- Lower half of the GPS housing on a small quadcopter's roof. It must lift off to open the roof.
- Datum: roof face z 0, craft's centre line x 0, nose −y, mm.
- Four M2 screws at (±6.5,−35) and (±6.5,−49.5) clamp its floor and the roof to posts beneath. Heads are 3.5 wide and 1.3 high.
- A lid closes it at z 8.5, with one screw at (0,−55.7) and two rear tabs, x 3.7 to 8.1 each side, 1 deep.
- The receiver hangs from the lid: board 17 x 19, centred y −42.3, underside z 6.3, plug 1.5 lower. Its 7 x 3 plug passes through the floor below.
- Full sun, dust, knocks. Radio must pass.
- 3,000 a year.

An open tray moulded in ASA stands sun and lets the signal through. The module hangs from the lid, so the tray stays clear and all four roof screws can be reached once the lid is off.

The floor is 1.2 mm thick. Screw heads on it end at z = 2.5, below the module's plug at 4.8. Walls of 1.3 mm stand at ±10.3 mm, leaving 0.5 mm beside the board. They lean out by 0.15 mm over their height, so the tray lifts out of its mould once three slides are drawn: one behind for the slot in the rear wall, and one at each side for the sunk panel, since these are undercuts. The rear is square and the nose bowed, with room there for a 4 mm boss that takes the lid's screw in a 1.6 mm pilot hole.

Two notches in the rear wall, 4.8 mm wide, locate the lid's tabs. A 9 x 4.4 mm opening passes the plug with its lead. The rear wall also has a 7 x 1.3 mm slot, and the sides have upright panels, sunk 0.17 mm at the foot and 0.28 mm at the top.

The model, in FreeCAD:

```python
"""GPS seat. Heights count from the craft's floor: the roof face, z 0 in the brief, is at z 67 here."""

import math
import FreeCAD as App
import Part
from FreeCAD import Vector

ROOF_TOP = 67
WALL, DRAFT = 1.3, 1
M2_CLEAR = 2.2
M2_PILOT = 1.6
PILOT_DEPTH = 6.6
POSTS = [(6.5, -35), (6.5, -49.5)]
GPS_W, GPS_REAR, GPS_CORNER, GPS_NOSE, GPS_TOP, GPS_T = 10.3, -30.5, -55.2, -58.2, 75.5, 1.2
GPS_SCREW_Y = -55.7
GPS_Y = -42.3
GPS_WAY = (9, 4.4, 0.8)
GPS_VENT = (7, 1.3)
GPS_VENT_Z = 70.7
SIDES = (1, -1)
DOWN = Vector(0, 0, -1)


def both(points):
    """The points and their mirror images on the right side."""
    return [(s * p[0], *p[1:]) for p in points for s in SIDES]


def boss(at, z0, z1, d):
    """A round boss that narrows from z0 to z1."""
    height = abs(z1 - z0)
    return Part.makeCone(d / 2, d / 2 - height * math.tan(math.radians(DRAFT / 2)), height, Vector(*at, z0), Vector(0, 0, z1 - z0))


def cored(mouth, way, d, depth):
    """A moulded hole, which narrows from its mouth to d."""
    return Part.makeCone(d / 2 + depth * math.tan(math.radians(0.6 * DRAFT)), d / 2, depth, mouth, way)


def shield(half_width, rear, corner, nose, by, z):
    """The GPS housing's outline, square behind and bowed in front, moved inward."""
    w, rear, corner, nose = half_width - by, rear - by, corner + 0.65 * by, nose + by
    points = [Vector(w, corner, z), Vector(w, rear, z), Vector(-w, rear, z), Vector(-w, corner, z)]
    sides = [Part.LineSegment(a, b).toShape() for a, b in zip(points, points[1:])]
    return Part.Wire([*sides, Part.Arc(points[3], Vector(0, nose, z), points[0]).toShape()])


GPS_PLAN = (GPS_W, GPS_REAR, GPS_CORNER, GPS_NOSE)


def gps_panels(depth=3):
    """The sunk panel in each side of the GPS seat."""
    points = [(-35, 68.2), (-35, 74.6), (-53.5, 74.6), (-53.5, 72.6), (-49, 71.4), (-46, 68.2)]
    outline = Part.makePolygon([Vector(GPS_W - 0.3, y, z) for y, z in [*points, points[0]]])
    panel = Part.Face(outline).extrude(Vector(depth, 0, 0))
    return [panel, panel.mirror(Vector(0, 0, 0), Vector(1, 0, 0))]


def gps_slots():
    """The notches in the seat's rear wall, for the cap's tabs."""
    return [Part.makeBox(8.3 - 3.5, 3, 2, Vector(min(s * 3.5, s * 8.3), GPS_REAR - 2, GPS_TOP - 1.6)) for s in SIDES]


def gps_vent(depth=3):
    """The slot in the seat's rear wall."""
    width, height = GPS_VENT
    slot = Part.makeBox(width, depth, height, Vector(-width / 2, GPS_REAR - WALL - 0.2, GPS_VENT_Z - height / 2))
    return slot.makeFillet(0.3, [e for e in slot.Edges if e.BoundBox.YLength > depth / 2])


def gps_way():
    """The rounded opening in the seat's floor."""
    width, length, radius = GPS_WAY
    way = Part.makeBox(width, length, GPS_T, Vector(-width / 2, GPS_Y - length / 2, ROOF_TOP))
    return way.makeFillet(radius, [e for e in way.Edges if e.BoundBox.ZLength > GPS_T / 2])


floor = ROOF_TOP + GPS_T
seat = Part.makeLoft([shield(*GPS_PLAN, 0.15, ROOF_TOP), shield(*GPS_PLAN, 0, GPS_TOP)], True, True)
seat = seat.cut(Part.makeLoft([shield(*GPS_PLAN, WALL + 0.15, floor), shield(*GPS_PLAN, WALL, GPS_TOP)], True, True))
seat = seat.fuse(boss((0, GPS_SCREW_Y), floor, GPS_TOP, 4)).removeSplitter()
seat = seat.cut([*gps_panels(), *gps_slots(), gps_vent()])
holes = [Part.makeCylinder(M2_CLEAR / 2, GPS_T, Vector(x, y, ROOF_TOP)) for x, y in both(POSTS)]
seat = seat.cut([*holes, gps_way()])
seat = seat.cut(cored(Vector(0, GPS_SCREW_Y, GPS_TOP), DOWN, M2_PILOT, PILOT_DEPTH))

result = seat
Part.show(result)
```
